A male DE-9 connector on the side of a linear stage needs an enclosure, along with the 29 x 21 x 1.6 mm board soldered behind it. Positions are (y, z) from the axis of a 40 mm tube that runs above; the bench is 49 mm below that axis. The enclosure fits in a 47 mm gap between an end block and a motor plate. The plate offers an M3 screw at (-21.5, -14.5) and a 3 mm dowel at (-9, -26). An 8 mm standoff runs through the gap at (0, -27). The connector faces -y, centred 33.8 mm below the axis, with M3 jack screws 25 mm apart. Switch wires arrive from the block at (-15, -36). Four motor wires in a soft 6.6 mm sleeve leave on the +y side. Both harnesses come with their plugs fitted. A flat lid closes the underside. It must stand the pull of the cable. Volume: 150 a year.

With no mould at 150 a year, I mill it from 6061 bar and anodise it black.

The body is 46.5 mm long, 20 mm wide and 29 mm high. That leaves 0.5 mm to the end block. A saddle of 20.25 mm radius in its top clears the tube by 0.25 mm. Its +y side clears the standoff by 1 mm.

The room inside is 33 x 9.1 mm and 22.5 mm deep, open below. The connector window also runs out to the underside, so the connector, its board and both plugged leads slide up as one and nothing has to be threaded through a hole. The 3 mm front wall carries the jack screws, which take the pull of the cable.

The switch wires enter by an open notch in the end. The motor wires lie in a 6 mm square notch, where the lid squeezes their 6.6 mm sleeve and relieves the solder joints. One screw and one dowel fix the body to the plate without letting it turn.

The part in CadQuery (millimetres):

```python
"""Connector housing. Open below: the DE-9, its board and both plugged leads slide up into it as one.
x = 0 is the middle of its length, and the motor plate lies at +x. y = 0 is the middle of the stage and z = 0 the bench, so the tube's axis is at y = -37.5, z = 49."""

import cadquery as cq

TRACK = 37.5  # from the middle of the stage to the tube's axis
AXIS_Y, AXIS_Z = -TRACK, 49  # the tube's axis
PITCH = {2: 0.4, 3: 0.5, 4: 0.7, 5: 0.8, 6: 1}
REAM_STOCK, REAM_ROOM = 0.2, 0.5
DOWEL_FIT = 0.02
DOWEL_MOUTH = 0.6
BLOCK_L = 33
WAY_Y = -52.5
PLATE_X = 80
TUBE_D = 40
HOUSING_Y = (-62.5, -42.5)
HOUSING_Z = (9, 38)
HOUSING_GAP = 0.5
HOUSING_L = PLATE_X - BLOCK_L - HOUSING_GAP
SADDLE_R = TUBE_D / 2 + 0.25
ROOM_L, ROOM_Y, ROOM_TOP, ROOM_R = 33, (-59.5, -50.4), 31.5, 3.2
HOUSING_SCREW = (-59, 34.5)
HOUSING_DOWEL = (-46.5, 23)
LID_SCREW_X, LID_SCREW_Y = 18.3, -59
WIRE_NOTCH_L, WIRE_NOTCH_W, WIRE_NOTCH_TOP = HOUSING_L - ROOM_L + 4 * ROOM_R, 8, 18.5  # for the switch wires
GRIP_X = 11.25
GRIP_W = 6
DSUB_H = 12.5
DSUB_JACKS = 25
DSUB_CUT = (19.6, 21)
DSUB_Z = HOUSING_Z[0] + DSUB_H / 2
BOTH = (-1, 1)
AXIS = (AXIS_Y, AXIS_Z)


def tap(body, face, points, size, depth):
    """Blind metric threads, drilled two pitches deeper."""
    return (
        body.copyWorkplane(face)
        .pushPoints(points)
        .hole(size, depth)
        .pushPoints(points)
        .hole(size - PITCH[size], depth + 2 * PITCH[size])
    )


def ream(body, face, points, d, depth):
    """Blind dowel holes with a lead-in, drilled a little deeper."""
    return (
        body.copyWorkplane(face)
        .pushPoints(points)
        .cskHole(d, round(d) + DOWEL_MOUTH, 90, depth)
        .pushPoints(points)
        .hole(round(d) - REAM_STOCK, depth + REAM_ROOM)
    )


SMALL_DOWEL_D = 3
SMALL_DOWEL_HOLE = 4.2
LID_SCREWS = [(LID_SCREW_Y, a * LID_SCREW_X) for a in BOTH]  # y, x
HOUSING_THREAD = 6.5

end, (near, far), (low, top) = HOUSING_L / 2, HOUSING_Y, HOUSING_Z
below = cq.Workplane("YX", origin=(0, 0, low))
front = cq.Workplane("XZ", origin=(0, near, 0))
plate_side = cq.Workplane("YZ", origin=(end, 0, 0))

housing = cq.Workplane("XY", origin=(0, near, low)).box(
    HOUSING_L, far - near, top - low, centered=(True, False, False)
)
saddle = cq.Workplane("YZ").moveTo(*AXIS).circle(SADDLE_R).extrude(end, both=True)
room = (
    cq.Workplane("XY", origin=(0, ROOM_Y[0], low))
    .box(ROOM_L, ROOM_Y[1] - ROOM_Y[0], ROOM_TOP - low, centered=(True, False, False))
    .edges("|Z")
    .fillet(ROOM_R)
)
housing = housing.cut(saddle).cut(room)

# Window for the DE-9
window = cq.Workplane("XY", origin=(0, near, low)).box(
    DSUB_CUT[0], ROOM_Y[0] - near, DSUB_CUT[1] - low, centered=(True, False, False)
)
housing = (
    housing.cut(window)
    .copyWorkplane(front)
    .pushPoints([(a * DSUB_JACKS / 2, DSUB_Z) for a in BOTH])
    .hole(3, ROOM_Y[0] - near + 1)
)
housing = tap(housing, below, LID_SCREWS, 3, HOUSING_THREAD)

# Ways for the switch wires and the motor leads, screw and dowel to the plate
wire_notch = (
    cq.Workplane("XY", origin=(-end, WAY_Y, low))
    .box(WIRE_NOTCH_L, WIRE_NOTCH_W, WIRE_NOTCH_TOP - low, centered=(True, True, False))
    .edges("|Z")
    .fillet(ROOM_R)
)
grip = cq.Workplane("XY", origin=(GRIP_X, ROOM_Y[1] - ROOM_R, low)).box(
    GRIP_W, far - ROOM_Y[1] + ROOM_R, GRIP_W, centered=(True, False, False)
)
housing = housing.cut(wire_notch).cut(grip)
housing = tap(housing, plate_side, [HOUSING_SCREW], 3, HOUSING_THREAD)
housing = ream(housing, plate_side, [HOUSING_DOWEL], SMALL_DOWEL_D + DOWEL_FIT, SMALL_DOWEL_HOLE)

result = housing
```
